A plastic control housing is fixed to the front of a steriliser's sheet-metal cabinet by three of these, one at each fixing point inside the housing. Measure from the cabinet's front face.
- The cabinet is 304 sheet, 1 mm thick. Nothing may show outside the housing.
- The housing's side wall is 2.5 mm thick and stands nearly square to the cabinet, leaning in by 1°.
- An M4 screw passes through that wall from outside, 12 mm off the cabinet, and must find a thread here. There is no access for a nut.
- A circuit board lies 35 mm off the cabinet.
- A knock can pull on one fixing with 100 N, sideways.
- Indoors, warm, sometimes damp.
- 4,500 a year.

The part has to turn a flat wall into something a sideways screw can grip, so it is a small angle: a foot on the cabinet and an upright against the housing's wall. Both legs are 20 mm long and 20 mm wide. The foot points inward, so the housing hides it, and the upright ends well below the circuit board.

It is 304, laser cut and folded once, and the foot is spot welded to the cabinet's sheet of the same steel. That leaves no screw heads inside the cabinet.

The thickness is 2 mm. The 100 N acts 11 mm above the foot's middle, so it bends the angle with 1,100 N mm, or 83 MPa. In 1 mm sheet it would be about 345 MPa, and the upright would fold over. At 2 mm the M4 thread also has nearly three turns, so it can be tapped straight into the upright, 12 mm up, with no separate nut.

The model, in OpenSCAD:

```openscad
// Pod bracket.

$fn = 96;

POD_SCREW_Z = 12;
BRACKET = 20;
BRACKET_T = 2;
eps = 0.01;

// Points of an arc about c, from angle a0 to a1
function arc(c, r, a0, a1, n = $fn / 4) =
    [for (i = [0:n]) let (a = a0 + (a1 - a0) * i / n) c + r * [cos(a), sin(a)]];

// The section of an L of sheet with its outer corner at the origin; the bend has one thickness inside, if not said.
module strip(size, t, inside = undef) {
    r = is_undef(inside) ? t : inside;
    c = [-(r + t), r + t];
    polygon(concat(
        [[-size, 0]],
        arc(c, r + t, -90, 0),
        [[0, size], [-t, size]],
        arc(c, r, 0, -90),
        [[-size, t]]
    ));
}

difference() {
    rotate([90, 0, 0])
        linear_extrude(BRACKET, center = true)
            strip(BRACKET, BRACKET_T);

    // M4
    translate([-BRACKET_T - eps, 0, POD_SCREW_Z])
        rotate([0, 90, 0])
            cylinder(r = 2, h = BRACKET_T + 2 * eps);
}
```
